Rear half of a plug-in tap-off box, IP54, 10,000 a year. Datum: middle of its rear face; X right, Y up, Z forward.

Cover: 170×190, joint at Z 52, 4 mm screws at (±75, ±85) driven from behind, each through a 3.5×1.2 O-ring at the joint; a 4 mm foam cord lies at the bottom of its groove, 7.5 deep, 1.4 to 5 inside the edge.

Outlet: flat, with bars 3 thick at X −55 (earth), −33, −11, 11, 33, Y −10, and 14.4 mm sockets 60 deep at (±44, 20). A foam frame 146×68×5, stuck to the base and centred at Y 5, seals against it.

Forks 13×12 stand over the bars, backs at Z 6.3, tips at Z −35 (earth), −29, −25; their retainer screws down at (−70, −10) and (51, −10), Z 11.

Rail TH35: Y 35, Z 13.2, screws at X ±62.5; on it a four-pole breaker 71.2 wide and 85 high, centred at X 0.

Leads, 2.5 mm²: the live ones run up from their forks at Z 6.5; the earth lead's M4 screw and nut sit at (−55, 5).

Clamps: 100 N each, 6.5 mm spigots at Y −8 and 18, Z 38, each in a 6.5×1.5 O-ring.

One M25 gland either side. Live parts bear on it: 125 °C ball pressure.

The ball-pressure test points to flame-retardant PC, and the many bosses and shrouds to injection moulding. Walls are 3 mm with 1° draft, thickened to 4.5 mm behind the clamps.

Each fork gets its own shroud, 30 mm long for phases, 34 for neutral and 40 for earth. A 4.4 mm slit admits the bar but no finger. Two 14 mm pins, 56 mm long, enter the sockets first; their full shank is 45 mm, 5 more than the earth shroud.

A rear rim 3.1 mm high surrounds the foam and stops on the outlet, so the foam is squeezed by 38% at most. At the front, a tongue 4.8 mm high presses the cover's cord by 1.3 mm. The cover screws sit in deep wells open to the rear.

Two slides form the side features: the spigot holes with their O-ring seats, and M25 knockouts held by a 0.7 mm web.

The part in CadQuery (millimetres):

```python
"""Base."""

from math import cos, radians, tan
import cadquery as cq

WIDTH, HEIGHT, CORNER = 170, 190, 8.5
DRAFT, FINE_DRAFT, SLIDE_DRAFT = 1, 0.5, 2
SLOPE = tan(radians(DRAFT))
BASE_DEPTH, BASE_WALL, BASE_INSET = 52, 3, 0.5
RELIEF_W, RELIEF_H, RELIEF_DEPTH = 17, 9, 3
NOTCH_W, NOTCH_DEPTH = 18, 1  # in the middle of the upper and lower rear edge
KNOCKOUT_D, KNOCKOUT_Y, KNOCKOUT_Z = 25.3, -45, 21.5  # for an M25 x 1.5 gland, IEC 62444
KNOCKOUT_SINK, KNOCKOUT_WEB = 1.2, 0.7
COVER_WALL = 2.5
RIM_DEPTH = 10
TONGUE = 1.9
GROOVE_DEPTH = RIM_DEPTH - COVER_WALL
SPONGE_D, SPONGE_SQUEEZE = 4, 1.3  # a cord, pressed into the groove
CORNERS = [(i, j) for i in (-1, 1) for j in (-1, 1)]
COVER_SCREWS = [(75 * i, 85 * j) for i, j in CORNERS]  # from the rear, so that only an unplugged box opens
BASE_PILOT = 3.5
CLEARANCE = 4.5
BOSS_D = 8.4
WELL_W = 13
WELL_R = 3.5
KEEPER_SEAT_D = 7.1
KEEPER_SEAT_DEPTH = 0.9
CLOSE_BORE = 4.3
WINDOW_Y = 35
CLAMP_Y = 5
CLAMP_Z = 38
SPIGOT_D = 6.5
SPIGOT_YS = (-13, 13)
CLAMP_PAD = 4.5
RING_SEAT_D = 10.2
RING_SEAT_DEPTH = 1.2
BAR_PITCH, ROW_Y = 22, -10
LIVE_XS = [(k - 1.5) * BAR_PITCH for k in range(4)]  # N, L1, L2, L3
EARTH_X = LIVE_XS[0] - BAR_PITCH
EARTH_LEAD, NEUTRAL_LEAD = 10, 4
GUIDES = [(2 * i * BAR_PITCH, CLAMP_Y + 15) for i in (-1, 1)]
GUIDE_D, GUIDE_L, GUIDE_POINT, GUIDE_RIB = 14, 56, 11, 2  # run in the outlet's sockets of 14.4 before any shroud arrives
POCKET_W, POCKET_H, POCKET_WALL, SHROUD_L, SHROUD_POINT, BAR_SLOT = 14, 13.4, 2.1, 30, 3.5, 4.4
SEAL_W, SEAL_H, SEAL_R, SEAL_T, SEAL_RIB, SEAL_RIM = 146, 68, 9, 5, 1.5, 3.1
STRIP_T, EARTH_T, FORK_BACK, FORK_FLOAT = 0.8, 1, 6.3, 0.1
CONTACT_Z, EARTH_Z, POCKET_TOP = FORK_BACK - STRIP_T, FORK_BACK - EARTH_T, FORK_BACK + FORK_FLOAT
FORKS = [(EARTH_X, EARTH_LEAD, EARTH_Z), (LIVE_XS[0], NEUTRAL_LEAD, CONTACT_Z), *[(x, 0, CONTACT_Z) for x in LIVE_XS[1:]]]  # place, lead, seat
TAB_W = 6.3
EYE_AT = 15
NUT_AF, NUT_T = 7, 3.2  # ISO 4032 M4: the earth screw clamps metal only
EARTH_SCREW = (EARTH_X, ROW_Y + EYE_AT)
LEAD_Z, GRIP_Y, GRIP_SLOT = 6.5, ROW_Y + 36, 3.4  # a slotted rib grips each live lead behind its receptacle
RETAINER_Z = 11
RETAINER_SCREWS = [(EARTH_X - 15, ROW_Y), (LIVE_XS[-1] + 18, ROW_Y)]
RAIL_H = 7.5
TROUGH = 27
RAIL_Z = 13.2
SLOT_XS = [(k - 2.5) * 25 for k in range(6)]
RAIL_SCREWS = [(SLOT_XS[0], WINDOW_Y), (SLOT_XS[-1], WINDOW_Y)]
FOOT = 5.5
DEVICE_Z = RAIL_Z + RAIL_H - FOOT
BREAKER_H = 85
CHEEK_W, CRADLE_T, CRADLE_H = 8, 2.4, 4
BAY_W = 72  # four poles of up to 18, DIN 43880; the cheeks' draft gives the play
CHEEKS = [(i * (BAY_W + CHEEK_W) / 2, WINDOW_Y + BREAKER_H / 2 - 2) for i in (-1, 1)]


def block(w, h, r, z0, z1, at=((0, 0),), draft=DRAFT, edge=0):
    """Rounded blocks, w x h at z0, that narrow by their draft toward z1, where the edge may be rounded."""
    if w == 2 * r:
        section = cq.Sketch().circle(r)
    else:
        section = cq.Sketch().rect(w, h)
        if r:
            section = section.vertices().fillet(r)
    part = cq.Workplane("XY").placeSketch(section).extrude(abs(z1 - z0), taper=draft)
    if edge:
        part = part.faces(">Z").edges().fillet(edge)
    turn = (0 if z1 > z0 else 180, 0, 0)
    return cq.Workplane("XY").newObject([part.val().moved(cq.Location((x, y, z0), turn)) for x, y in at])


def post(d, z0, z1, at=((0, 0),), draft=FINE_DRAFT, edge=0):
    return block(d, d, d / 2, z0, z1, at, draft, edge)


def outline(inset, w=WIDTH, h=HEIGHT, r=CORNER):
    return w - 2 * inset, h - 2 * inset, r - inset


def seal_outline(inset):
    return outline(inset, SEAL_W, SEAL_H, SEAL_R)


def sides(y, z):
    """Places on the base's left and right wall: X rearward, Z outward."""
    x = WIDTH / 2 - BASE_INSET - (BASE_DEPTH - z) * SLOPE
    return [cq.Location((0, y, z), (0, 0, turn)) * cq.Location((x, 0, 0), (0, 90 + DRAFT, 0)) for turn in (180, 0)]


def reliefs(grow=0):
    at = [(i * WIDTH / 2, j * HEIGHT / 2) for i, j in CORNERS]
    return block(*outline(-grow, 2 * RELIEF_W, 2 * RELIEF_H, 2), 0, RELIEF_DEPTH + grow, at, draft=3)


def columns(d, r, z0, z1):
    """Columns round the cover screws, run out square into the corners."""
    at = [(x + i * d / 2, y + j * d / 2) for (x, y), (i, j) in zip(COVER_SCREWS, CORNERS)]
    return block(2 * d, 2 * d, r, z0, z1, at, FINE_DRAFT)


def side_cuts(reach=1):
    """For each side wall: the knockout's recess, break ring and drill point, and the holes and O-ring seats for the clamp's spigots."""
    r, deep = KNOCKOUT_D / 2, BASE_WALL - KNOCKOUT_WEB
    knockout = (
        cq.Workplane("XZ")
        .polyline([
            (0, reach),
            (0, -KNOCKOUT_SINK - 0.7),
            (1.5, -KNOCKOUT_SINK),
            (r - 1.4, -KNOCKOUT_SINK),
            (r - 1, -deep),
            (r, -deep),
            (r + (deep + reach) * tan(radians(SLIDE_DRAFT)), reach),
        ])
        .close()
        .revolve(360, (0, 0), (0, 1))
    )
    flare, spigots = 2 * reach * tan(radians(SLIDE_DRAFT)), [(0, y) for y in SPIGOT_YS]
    holes = post(SPIGOT_D + 0.6 + flare, reach, -CLAMP_PAD - 0.5, spigots, SLIDE_DRAFT).add(
        post(RING_SEAT_D + flare, reach, -RING_SEAT_DEPTH, spigots, SLIDE_DRAFT)
    )
    cuts = [knockout.val().moved(low) for low in sides(KNOCKOUT_Y, KNOCKOUT_Z)]
    cuts += [hole.moved(high) for high in sides(CLAMP_Y, CLAMP_Z) for hole in holes.vals()]
    return cq.Workplane("XY").newObject(cuts)


def prong(section, length, point, angle, at):
    """Shanks that stand out of the rear face and end in a tapered point."""
    shank = length - point
    tip = outline(shank * tan(radians(FINE_DRAFT)), *section)
    return block(*section, 0, -shank, at, FINE_DRAFT).add(block(*tip, -shank, -length, at, angle))


inner = BASE_INSET + BASE_WALL
shroud = POCKET_W + 2 * POCKET_WALL, POCKET_H + 2 * POCKET_WALL, 3

room = (
    block(*outline(inner), BASE_DEPTH, BASE_WALL, edge=1)
    .cut(columns(WELL_W + 4, WELL_R + 2, 0, BASE_DEPTH))
    .cut(reliefs(COVER_WALL))
)
# pads behind the clamps
pad = (
    cq.Workplane("XY")
    .polyline([(-7, -20), (CLAMP_Z, -21), (CLAMP_Z, 21), (-7, 20)])
    .close()
    .extrude(-CLAMP_PAD)
)
for side in sides(CLAMP_Y, CLAMP_Z):
    room = room.cut(cq.Workplane(obj=pad.val().moved(side)))

top = BASE_DEPTH + GROOVE_DEPTH - SPONGE_D + SPONGE_SQUEEZE
tongue = block(*outline(inner - TONGUE), BASE_DEPTH, top).cut(
    block(*outline(inner - (top - BASE_DEPTH) * SLOPE), top, BASE_DEPTH)
)

# pointed, cross-ribbed and off centre: the box goes on square, and not reversed
flutes = [(x + i * (GUIDE_D + GUIDE_RIB) / 2, y + j * (GUIDE_D + GUIDE_RIB) / 2) for x, y in GUIDES for i, j in CORNERS]
guides = (
    cq.Workplane("XY")
    .union(prong((GUIDE_D, GUIDE_D, GUIDE_D / 2), GUIDE_L, GUIDE_POINT, 22, GUIDES))
    .cut(block(GUIDE_D, GUIDE_D, 0.8, -GUIDE_L, 0, flutes, FINE_DRAFT))
)

base = (
    block(*outline(BASE_INSET), BASE_DEPTH, 0, edge=1)
    .cut(reliefs())
    .cut(block(NOTCH_W, 2 * RELIEF_H, 2, 0, NOTCH_DEPTH, [(0, j * HEIGHT / 2) for j in (-1, 1)], draft=3))
    # rear rim with the gasket's groove
    .union(block(*seal_outline(-SEAL_RIB - 0.3), 0, -SEAL_RIM, [(0, CLAMP_Y)]))
    .cut(block(*seal_outline(-0.3), -SEAL_RIM, 0, [(0, CLAMP_Y)]))
    .union(block(*seal_outline(SEAL_T + 0.3), 0, -SEAL_RIM, [(0, CLAMP_Y)]))
    .cut(block(*seal_outline(SEAL_T + SEAL_RIB + 0.3), -SEAL_RIM, 0, [(0, CLAMP_Y)]))
    .cut(room)
    .union(tongue)
    .cut(side_cuts())
    # wells for the cover screws
    .cut(block(WELL_W, WELL_W, WELL_R, 0, BASE_DEPTH - BASE_WALL, COVER_SCREWS, FINE_DRAFT))
    .cut(post(CLOSE_BORE, BASE_DEPTH, BASE_DEPTH - BASE_WALL, COVER_SCREWS, draft=0))
    .cut(post(KEEPER_SEAT_D, BASE_DEPTH, BASE_DEPTH - KEEPER_SEAT_DEPTH, COVER_SCREWS))
)

# trap for the earth nut, with a blind hole for the screw's tip
nut = (
    cq.Workplane("XY")
    .polygon(6, (NUT_AF + 0.3) / cos(radians(30)))
    .extrude(NUT_T + 0.2, taper=FINE_DRAFT)
    .rotate((0, 0, 0), (1, 0, 0), 180)
    .translate((*EARTH_SCREW, EARTH_Z))
)
base = (
    base.union(block(12, 14, 3, BASE_WALL, EARTH_Z, [EARTH_SCREW]))
    .union(post(BOSS_D, 0, 0.2 - SEAL_RIM, [EARTH_SCREW], edge=1))
    .cut(nut)
    .cut(post(CLEARANCE, EARTH_Z, -1.2, [EARTH_SCREW]))
)

# shrouds, slit and funnelled for the bars, and collars, notched for each contact's tab and tail
for x, lead, seat in FORKS:
    at, length, across = [(x, ROW_Y)], SHROUD_L + lead, shroud[1] + 2
    base = (
        base.union(prong(shroud, length, SHROUD_POINT, 30, at))
        .union(block(*shroud, BASE_WALL, POCKET_TOP, at))
        .cut(block(BAR_SLOT, across, 0, -length, -SEAL_RIM, at, FINE_DRAFT))
        .cut(block(BAR_SLOT + 2.2, across, 0, -length, 2 - length, at, 30))
        .cut(block(TAB_W + 0.4, across, 0, POCKET_TOP, seat, at))
        .cut(block(POCKET_W, POCKET_H, 0, POCKET_TOP, SHROUD_POINT - length, at, FINE_DRAFT))
    )

grips = [(x, GRIP_Y) for x in LIVE_XS]
base = (
    base.union(guides)
    .union(block(10, 2, 0, BASE_WALL, RETAINER_Z - 0.3, grips))
    .cut(block(GRIP_SLOT, 8, 0, RETAINER_Z, LEAD_Z - GRIP_SLOT / 2, grips, FINE_DRAFT, edge=1.5))
    # saddles locate the rail's trough, and two cheeks the breaker, behind the cover's opening
    .union(block(CRADLE_T, TROUGH + 6, 1, BASE_WALL, RAIL_Z + CRADLE_H, RAIL_SCREWS, FINE_DRAFT))
    .cut(block(2 * CRADLE_T, TROUGH + 0.25, 0, RAIL_Z + CRADLE_H, RAIL_Z, RAIL_SCREWS, FINE_DRAFT))
    .union(block(CHEEK_W, CRADLE_T, 1, BASE_WALL, DEVICE_Z + CRADLE_H, CHEEKS, FINE_DRAFT, edge=0.6))
)

# bosses for the rail and the retainer
for at, top in ((RAIL_SCREWS, RAIL_Z), (RETAINER_SCREWS, RETAINER_Z)):
    base = base.union(post(BOSS_D, BASE_WALL, top, at)).cut(post(BASE_PILOT, top, 2.4, at))

result = base
```
